Drawers of a dressing-table chest are drawn with finger and thumb, by this part. There are six to a chest, 900 a year.

It goes into a 6 mm hole drilled right through a wooden drawer front 10 mm thick, whose face is flat around it. Take that face as the datum. Nothing may stick out inside the drawer, and outside there is room for 25 mm. The smallest front is 43 high with the hole at mid-height.

When a drawer sticks, the user may pull straight out with 50 N. Fingers also push it sideways every day. It should look like Victorian furniture and match a polished mahogany front. The shop has no money for special cutters.

Turned from mahogany dowel, the knob has its grain along the axis, in line with the pull. One chucking does it all, head outward, and it is parted off at the tenon.

The ball is 11.5 mm across and stands 15 mm from the face. Behind it the waist narrows to 8 mm, so a fingertip has nearly 2 mm to hook on each side. The waist is open, with a 0.8 mm radius, and a narrow stock tool reaches it. From there a cone widens to a foot of 13.3 mm, which covers the hole's edge and braces the knob against sideways pushes.

The tenon is 5.9 mm across for glue in the 6 mm hole, and 10 long, so it ends level with the inside of the front. At 50 N it sees 50 / 27.3 = 1.8 MPa in tension, and the glue 50 / 176 = 0.28 MPa. A 0.5 mm chamfer leads it in.

The model, in OpenSCAD:

```openscad
// Knob.

$fn = 96;

FRONT_T = 10;
KNOB_L = 15;
HEAD_D = 11.5;
HEAD_R = 4.8;
WAIST_D = 7.5;
WAIST_R = 0.8;
FOOT_D = 13.5;
FOOT_H = 1.2;
FOOT_EASE = 0.6;
KNOB_TENON = 5.9;
KNOB_LEAD = 0.5;

// Head, waist and foot, run on past the axis and below the foot
// so that only the waist and the rim of the foot are rounded in the knob.
module body_outline() {
    crown = HEAD_D / 2 - HEAD_R;
    waist = WAIST_D / 2;
    neck = KNOB_L - HEAD_R - sqrt(pow(HEAD_R, 2) - pow(waist - crown, 2));
    start = -acos((waist - crown) / HEAD_R);
    steps = 48;

    polygon(concat(
        [
            [-2 * WAIST_R, KNOB_L],
            [-2 * WAIST_R, -FOOT_H],
            [FOOT_D / 2 - 2 * FOOT_EASE, -FOOT_H],
            [FOOT_D / 2, FOOT_H],
            [waist, neck]
        ],
        [for (i = [1 : steps])
            let (a = start + (90 - start) * i / steps)
            [crown + HEAD_R * cos(a), KNOB_L - HEAD_R + HEAD_R * sin(a)]]
    ));
}

// Half the knob: x is the radius, and the foot bears on y = 0.
module knob_section() {
    intersection() {
        offset(r = WAIST_R) offset(delta = -WAIST_R)    // rim of the foot
            offset(r = -WAIST_R) offset(delta = WAIST_R)    // waist
                body_outline();
        square([FOOT_D, KNOB_L]);
    }
    // tenon, run up into the foot
    polygon([
        [0, FOOT_H],
        [0, -FRONT_T],
        [KNOB_TENON / 2 - KNOB_LEAD, -FRONT_T],
        [KNOB_TENON / 2, -FRONT_T + KNOB_LEAD],
        [KNOB_TENON / 2, FOOT_H]
    ]);
}

module knob() {
    rotate_extrude() knob_section();
}

knob();
```
